This link turns a servo's angle sensor with the output shaft, through 93° either way, and any lost motion in it becomes a position error. The sensor's shaft, 1.3 mm in diameter with flats 1.0 mm apart, rises 1.4 mm from the sensor's face; above it and nearly in line hangs the output's tang, 1.0 mm thick and 1.96 mm wide, from 3.4 to 4.8 mm over that face, with its flats at right angles to the sensor's at neutral. A fixed boss begins at 4.9 mm, and two fixed ribs leave 4 mm of width. The load is only the sensor's friction, but no thrust may reach the sensor, and the output must lift out by hand. Quantity: 200,000 a year, run dry.

Play has to be zero while the ends stay free to slide, so the coupling grips both flats with springy jaws. Each slot is 0.96 mm wide for 1.0 mm flats. Acetal suits this: it springs back and slides on metal without grease.

The slots are crossed, to match the two sets of flats. Each shaft can then shift a little along its own slot, and a small offset between the axes does not bind.

The body is 3.4 mm in diameter and 4.4 mm long, with 0.2 mm free to the sensor's face. The slots are 1.8 mm deep and each takes 1.2 mm of its shaft, which leaves room at the bottom, so neither shaft pushes on it end to end. A solid 0.8 mm web joins the two pairs.

The mould parts in the middle, with one pair of jaws in each half and draft both ways. Flared mouths guide the tang in.

The part in CadQuery (millimetres):

```python
"""Coupling. A pair of springy jaws at each end, crossed, so that it also takes up an offset between the shafts. The origin lies in its middle."""

import cadquery as cq

DRAFT = 0.5
LEAD_IN = 0.1
FLATS = 1
COUPLING_D = 3.4
COUPLING_L = 4.4
JAW_L = 1.8
JAW_GRIP = 0.04

gap, end = (FLATS - JAW_GRIP) / 2, COUPLING_L / 2
coupling = cq.Workplane("XY").circle(COUPLING_D / 2).extrude(end, both=True, taper=2 * DRAFT)
half_slot = [(gap, end - JAW_L), (gap, end - 3 * LEAD_IN), (gap + 3 * LEAD_IN, end)]
for plane, way in (("YZ", 1), ("XZ", -1)):
    slot = (
        cq.Workplane(plane)
        .polyline([(way * u, way * z) for u, z in half_slot] + [(-way * u, way * z) for u, z in reversed(half_slot)])
        .close()
        .extrude(COUPLING_D, both=True)
    )
    coupling = coupling.cut(slot)

result = coupling
```
